Each end of a tether spool needs a part that fixes it to the axle. Datum: the outer face of the spool's side wall, which is 3 mm aluminium sheet; distances run outward.

Four M5 rods come through the wall on a 66 mm circle and take nuts 8 mm across flats. Inside the wall stands the spool's core, a tube with an 84 mm bore. The axle is 16.96 mm in diameter, with a flat 8 mm long centred 13 mm out and lying 8 mm from the axis. On one end, a quarter turn from that flat and 12 mm out, a 3 mm lead in a rubber bush leaves the axle through a 6 mm hole and must pass on.

The reel's frame stands 21 mm from the wall. The drive gives 1.1 N m at most, at 200 rpm. Forty a year, two a reel.

A disc with a boss does both jobs: the disc spreads the rods' pull, and the boss grips the axle. It is turned from 6061 bar, with the 17 mm bore as the running reference, then cross-drilled.

The disc is 84 mm across, so it backs the thin wall right out to the core, and 7 mm thick under the nuts. The boss is 28 mm across, which leaves the nuts clear of it. Overall length is 18 mm, 3 mm short of the frame.

An M4 set screw 13 mm out bears on the axle's flat. The boss gives it 5.5 mm of thread, and a 6 mm screw ends flush with the outside. If one hub took the full 1.1 N m, the screw would see about 140 N.

The 6 mm way for the lead lies a quarter turn round, 12 mm out. Both hubs have it, so they are interchangeable.

CAD program (OpenSCAD, mm):

```openscad
// Spool hub.

$fn = 192;

CLEAR_5 = 5.5;
EDGE = 0.5;  // lead-in chamfers
TIE_PCD = 66;
HUB_D = 84;
HUB_T = 7;
HUB_BOSS_D = 28;
HUB_L = 18;
HUB_SET_Z = 13;
TIES = 4;
LEAD_WAY = 6;
LEAD_WAY_Z = 12;
AXLE_D = 17;

r = AXLE_D / 2;
neck = HUB_BOSS_D / 2;
eps = 0.01;

// The half section (radius, z) of a round piece, ready to revolve.
module hub_section() {
    polygon([
        [r, EDGE],
        [r + EDGE, 0],
        [HUB_D / 2, 0],
        [HUB_D / 2, HUB_T - EDGE],
        [HUB_D / 2 - EDGE, HUB_T],
        [neck, HUB_T],
        [neck, HUB_L - EDGE],
        [neck - EDGE, HUB_L],
        [r + EDGE, HUB_L],
        [r, HUB_L - EDGE]
    ]);
}

module tie_holes() {
    for (k = [0 : TIES - 1])
        rotate([0, 0, 45 + 360 * k / TIES])
            translate([TIE_PCD / 2, 0, -eps])
                cylinder(d = CLEAR_5, h = HUB_T + 2 * eps);
}

module hub() {
    difference() {
        rotate_extrude() hub_section();

        tie_holes();

        // set screw, through the +x wall of the boss
        translate([0, 0, HUB_SET_Z])
            rotate([0, 90, 0])
                cylinder(d = 4, h = neck + eps);

        // lead way, through the +y wall of the boss
        translate([0, 0, LEAD_WAY_Z])
            rotate([-90, 0, 0])
                cylinder(d = LEAD_WAY, h = neck + eps);
    }
}

hub();
```
